We need a cover that closes the side of a robot's upper arm. Each arm has two, left and right, and one design should fit both: 600 a year.

Datum: the arm's flat side face, at the centre of its lower round. The face is outlined by a 75 mm radius there, a 57 mm radius 352 mm higher, and a waist 102 mm wide blended into both rounds at 70 mm radius. Four M4 threads, 10 mm deep, sit at x ±25, at heights 74 and 278.

Drives and cables stand up to 20 mm out of the face. On one side a belt runs up the middle between the upper two screws. There it is 34 mm wide over both strands and lies 8.5 to 17.5 mm out from the face.

A 1.5 mm foam gasket keeps out chips and oil mist and should be squeezed by a third. Machines and people will bump into the cover.

Bumps call for metal, and 600 a year in a deep rounded shape suit a sand casting in A356. The outline is symmetrical about its long axis, so one cover fits both sides.

It is 26 mm deep with a 4 mm top, which leaves 22 mm inside for the 20 mm of drives. The outer edge has a 22 mm radius and the sides 1.2° of draft.

Four cast posts carry the screws down to the arm's face, so they clamp metal on metal. The heads sit 18 mm deep, with 8 mm of post below them, so short M4 screws do. The two upper posts are milled flat on their inner flanks, 40 mm apart, which leaves about 3 mm on each side of the belt.

A 1 mm step inside a 1.5 mm wide land holds the gasket and squeezes it from 1.5 to 1 mm.

The part in CadQuery (millimetres):

```python
"""Arm cover."""

from math import radians, sqrt, tan
import cadquery as cq

ARM_LENGTH = 352  # between the centres of the outline's two rounds
STOCK = 2.5  # on the machined faces of castings
DRAFT = 1.2
CORE_EDGE = 2.5
CLEARANCE = 4.5
COUNTERBORE = 8.0


def rise(run, draft=DRAFT):
    return run * tan(radians(draft))


ARM_LOW_R, ARM_HIGH_R, ARM_WAIST, ARM_BLEND = 75, 57, 102, 70
COVER_DEPTH, COVER_EDGE, COVER_WALL = 26, 22, 4
RIM_LAND = 1.5
GASKET_REBATE = 1
BOLT_X, BOLT_Y = 25, 102
COVER_BOLTS = [(i * BOLT_X, ARM_LENGTH / 2 + j * BOLT_Y) for i, j in ((1, 1), (-1, 1), (-1, -1), (1, -1))]


def arm_outline(inset=0.0, z=0.0):
    """The outline of the arm's side face, drawn in by inset."""
    waist = ARM_WAIST / 2 - inset
    # centres of the blends between the waist and the two rounds
    blend_x = ARM_WAIST / 2 + ARM_BLEND
    low_reach, high_reach = ARM_LOW_R + ARM_BLEND, ARM_HIGH_R + ARM_BLEND
    low_y = sqrt(low_reach**2 - blend_x**2)
    high_y = sqrt(high_reach**2 - blend_x**2)
    # where the blends meet the rounds
    low = (ARM_LOW_R - inset) / low_reach
    high = (ARM_HIGH_R - inset) / high_reach
    low_end = (low * blend_x, low * low_y)
    high_end = (high * blend_x, ARM_LENGTH - high * high_y)
    return (
        cq.Workplane("XY", origin=(0, 0, z))
        .moveTo(waist, low_y)
        .lineTo(waist, ARM_LENGTH - high_y)
        .tangentArcPoint(high_end, relative=False)
        .tangentArcPoint((-high_end[0], high_end[1]), relative=False)
        .tangentArcPoint((-waist, ARM_LENGTH - high_y), relative=False)
        .lineTo(-waist, low_y)
        .tangentArcPoint((-low_end[0], low_end[1]), relative=False)
        .tangentArcPoint(low_end, relative=False)
        .tangentArcPoint((waist, low_y), relative=False)
        .close()
    )


def dome(inset, start, top, edge):
    """A cover's body from its outline: drafted sides, and a round top edge."""
    return arm_outline(inset, start).extrude(top - start, taper=DRAFT).faces(">Z").edges().fillet(edge)


def at_post_root(edge):
    """Whether an edge lies where a screw boss meets the roof of the room."""
    c = edge.Center()
    return (
        c.z > 20
        and abs(abs(c.x) - BOLT_X) < 9
        and abs(abs(c.y - ARM_LENGTH / 2) - BOLT_Y) < 9
    )


BELT_WAY_WIDE, BELT_WAY_DEEP = 40, 21  # the belt runs between the upper posts, whose flanks are milled clear of it

# the room inside the cover, less its drafted screw bosses
room = dome(COVER_WALL + 0.5, -STOCK, COVER_DEPTH - COVER_WALL, COVER_EDGE - COVER_WALL)
post_height = COVER_DEPTH + STOCK
for x, y in COVER_BOLTS:
    post = cq.Solid.makeCone(6, 6 + 2 * rise(post_height), post_height, cq.Vector(x, y, -STOCK), cq.Vector(0, 0, 1))
    room = room.cut(cq.Workplane(obj=post))
room = room.edges().filter(at_post_root).fillet(CORE_EDGE)

# the step inside the cover's rim, in which the gasket lies
rebate = (
    arm_outline(RIM_LAND)
    .extrude(GASKET_REBATE)
    .cut(arm_outline(2 * COVER_WALL).extrude(GASKET_REBATE))
)

belt_way = (
    cq.Workplane("XY", origin=(0, COVER_BOLTS[0][1], -1))
    .box(BELT_WAY_WIDE, 22, BELT_WAY_DEEP + 1, centered=(True, True, False))
    .edges("|Z")
    .fillet(5)
)

cover = dome(0, 0, COVER_DEPTH, COVER_EDGE).cut(room).cut(rebate)

# counterbores with chamfered mouths, then the clearance holes
cover = (
    cover.copyWorkplane(cq.Workplane("XY", origin=(0, 0, COVER_DEPTH)))
    .pushPoints(COVER_BOLTS)
    .cskHole(COUNTERBORE, COUNTERBORE + 2 * 2, 90, depth=COVER_DEPTH - 8)
    .pushPoints(COVER_BOLTS)
    .hole(CLEARANCE)
)

result = cover.cut(belt_way)
```
